- The job: keep rain out of a battery bay, and stop the battery pack from rattling.
- Datum: x forward from the base's rear edge, y up from the deck.
- The bay's mouth is open from x 27.75 to 163.25 and y 2.5 to 27.5.
- Around it lies a flat seat, from x 25 to 166 and y 0 to 30. The closed door's flat inner face stands 2 mm off this seat.
- The pack's side lies 0.5 mm inside the seat's plane. It has to be pushed lightly toward ribs on its far side.
- The door is stiff enough for about 50 N in all.
- Outdoors, -20 to 55 °C; opened only to change the battery.
- 100 a year.

One sheet does both jobs. It is closed-cell foam, 3 mm thick, laser-cut to 140.5 x 29.8 mm and stuck to the door. On the seat it is squeezed by a third of its thickness, to 2 mm. Over the mouth it is free to stand 1 mm past the seat's plane, so it meets the pack 0.5 mm early and presses it against the ribs.

A ring would seal as well, but it would be only about 2.5 mm wide, awkward to stick down straight, and the pack would need a pad of its own. The sheet has 0.25 mm of play at each end of the seat, and its corners are rounded by 1 mm. The sealing strip is 2.5 mm wide at the ends and top, and 2.3 mm at the bottom.

The part in CadQuery (millimetres):

```python
"""Door gasket. Closed-cell foam: its edge seals the bay's mouth, and its middle presses the pack against the ribs."""

import cadquery as cq

GAP = 0.2
LOWER_H = 30
WALL = 2.5
BAY_Y, BAY_L, BAY_LEAD_IN = 95.5, 133.5, 1  # a pack of the longest cells measures 131.8 between its two end pads
DOOR_GASKET_T = 3


def plate(size, z0, z1, at=(0, 0)):
    """A plate of width, length and corner radius."""
    width, length, radius = size
    return (
        cq.Workplane("XY", origin=(*at, z0))
        .rect(width, length)
        .extrude(z1 - z0)
        .edges("|Z")
        .fillet(radius)
    )


gasket = plate((BAY_L + 2 * (BAY_LEAD_IN + WALL), LOWER_H - GAP, 1), 0, DOOR_GASKET_T, (BAY_Y, (LOWER_H + GAP) / 2))

result = gasket
```
